- Datum: the spindle's axis, on the chassis bosses that the case stands on; z up, x toward the motor.
- Task: house the gears of a robot vacuum cleaner's side brush and guide its upright spindle.
- Spindle: nylon, tapering from 7 mm at z 2.1 to 6.8 mm at z −7.6. The brush hub starts at z −7.8.
- Chassis: a 12 mm hole round the spindle, z −8.6 to −6.2; screws of 2.9 mm at x −17.5 and x 31, put in from above.
- Gears: wheels 21.7 mm across on the spindle's axis and at x 13.5, stacked from z 2.1 to 13.4. The one at x 13.5 turns on a knurled 2 mm pin, 10 mm long, whose top stands at z 7.8.
- A lid with the motor closes the top.
- Load: 0.15 N·m in a jam, 2.9 N sideways at the bristles' tips; 160 rpm, dust, no upkeep.
- 200,000 a year.

The spindle turns slowly under a light load, so I leave out a separate bush and let it run in the case itself. That decides the material: acetal slides well against nylon. The sleeve reaches down to z −7.3 and guides the spindle over 9.1 mm. Its bore tapers from 7.2 to 7.0 mm, alongside the spindle's own taper, so the play stays near 0.2 mm and both pieces still leave their moulds. Outside it is at most 10.6 mm and passes the chassis hole freely.

The tub follows the two gear axes with radii of 13.2 and 13.1 mm. Its floor is 1.8 mm, and so are its walls at the foot; the draft of 1° inside and out thins them to 1.3 mm at the rim. That leaves about 0.5 mm round the lower wheels and 0.7 mm round the top one.

A floor that thin can't hold a pin. A small boss below it makes the press hole 4 mm deep. The screw posts at both ends stand the full height, 14.2 mm, so the long screws clamp the lid without bending the tub.

The model, in build123d:

```python
"""Side gear case."""

import math
from build123d import *

THIN = 1.8
DRAFT = 1
LEAST_DRAFT = 0.6
CLEAR = 3.3
FINE_MODULE = 0.5
PINION_T = 12
WHEEL_T = 42
FINE_STAGE = FINE_MODULE * (PINION_T + WHEEL_T) / 2
PIN_D = 2
KNURL_BITE = 0.08
SIDE_CASE_R = 13.2
SIDE_CASE_H = 14.2
SIDE_EAR = 17.5


def tan(degrees):
    return math.tan(math.radians(degrees))


def polar(r, degrees):
    return r * math.cos(math.radians(degrees)), r * math.sin(math.radians(degrees))


def drafted(sketch, z0, z1, draft=DRAFT):
    """A sketch drawn from z0 to z1, narrowing on the way."""
    body = Solid.extrude(Pos(0, 0, z0) * sketch.face(), (0, 0, z1 - z0))
    return body.draft(body.faces().sort_by(Axis.Z)[1:-1], Plane((0, 0, z0), z_dir=(0, 0, z1 - z0)), draft) if draft else body


def prism(points, z0, z1, r=0, draft=DRAFT):
    with BuildSketch() as plan:
        Polygon(*points, align=None)
        if r:
            fillet(plan.vertices(), r)
    return drafted(plan.sketch, z0, z1, draft)


def pad(x0, x1, y0, y1, z0, z1, r=0, draft=DRAFT):
    return prism([(x0, y0), (x1, y0), (x1, y1), (x0, y1)], z0, z1, r, draft)


def centred(x, y, size, z0, z1, r=0, draft=0):
    return pad(x - size[0] / 2, x + size[0] / 2, y - size[1] / 2, y + size[1] / 2, z0, z1, r, draft)


def post(x, y, d, z0, z1, draft=DRAFT):
    """A round boss or core, d across at z0."""
    base, high = Plane((x, y, z0), z_dir=(0, 0, z1 - z0)), abs(z1 - z0)
    return Solid.make_cone(d / 2, d / 2 - high * tan(draft), high, base) if draft else Solid.make_cylinder(d / 2, high, base)


def round_floor(body, r):
    """With the rim of its lowest face rounded."""
    return body.fillet(r, body.faces().sort_by(Axis.Z)[0].edges())


def turned(points):
    """A revolve about z of (radius, z) corners."""
    with BuildPart() as body:
        with BuildSketch(Plane.XZ):
            Polygon(*points, align=None)
        revolve(axis=Axis.Z)
    return body.part


def seat(x, y, d, mouth, floor, lead=0.3, draft=0):
    """A bore with a lead-in at its mouth."""
    way = math.copysign(1, floor - mouth)
    return Pos(x, y) * turned([(0, mouth), (d / 2 + lead, mouth), (d / 2, mouth + way * lead), (d / 2 - abs(floor - mouth) * tan(draft), floor), (0, floor)])


def belted(circles, grow=0):
    """The outline of a belt round circles (x, radius) that lie in a row."""
    rings = [(x, r + grow) for x, r in circles]
    leans = [math.degrees(math.acos((a[1] - b[1]) / (b[0] - a[0]))) for a, b in zip(rings, rings[1:])]
    on = lambda ring, degrees: Vector(ring[0], 0) + Vector(*polar(ring[1], degrees))
    with BuildSketch() as plan:
        with BuildLine():
            ThreePointArc(on(rings[0], leans[0]), on(rings[0], 180), on(rings[0], -leans[0]))
            ThreePointArc(on(rings[-1], leans[-1]), on(rings[-1], 0), on(rings[-1], -leans[-1]))
            for side in (-1, 1):
                for a, b, lean in zip(rings, rings[1:], leans):
                    Line(on(a, side * lean), on(b, side * lean))
                for ring, before, after in zip(rings[1:], leans, leans[1:]):
                    ThreePointArc(*(on(ring, side * a) for a in (before, (before + after) / 2, after)))
        make_face()
    return plan.sketch


CUT = Mode.SUBTRACT
SIDE_EARS = (-SIDE_EAR, FINE_STAGE + SIDE_EAR)


def gear_tub(circles, wall, floor, high):
    """A gear case that parts at its floor; circles give the outside there."""
    with BuildPart() as tub:
        add(drafted(belted(circles), 0, high))
        add(round_floor(drafted(belted(circles, (high - floor) * tan(DRAFT) - wall), high, floor), wall / 2), mode=CUT)
    return tub.part


SIDE_CASE = [(0, SIDE_CASE_R), (FINE_STAGE, SIDE_CASE_R - 0.1)]
SPINDLE_D = 7
SLEEVE_DOWN = 7.3

with BuildPart() as case:
    add(gear_tub(SIDE_CASE, THIN, THIN, SIDE_CASE_H))
    for x, way in zip(SIDE_EARS, (1, -1)):
        add([post(x, 0, 7.2, 0, SIDE_CASE_H), centred(x + way * 3.9, 0, (3, 1.8), 0, SIDE_CASE_H, 0, DRAFT)])
    add([post(0, 0, 10.6, 1, -SLEEVE_DOWN), post(FINE_STAGE, 0, 5.2, 1, -3.4)])
    add([seat(0, 0, SPINDLE_D + 0.2, THIN, -SLEEVE_DOWN - 0.5, draft=LEAST_DRAFT), seat(FINE_STAGE, 0, PIN_D - KNURL_BITE, THIN, -2.2, 0.2), *(post(x, 0, CLEAR + 0.2, SIDE_CASE_H, 0, DRAFT) for x in SIDE_EARS)], mode=CUT)

result = case.part
```
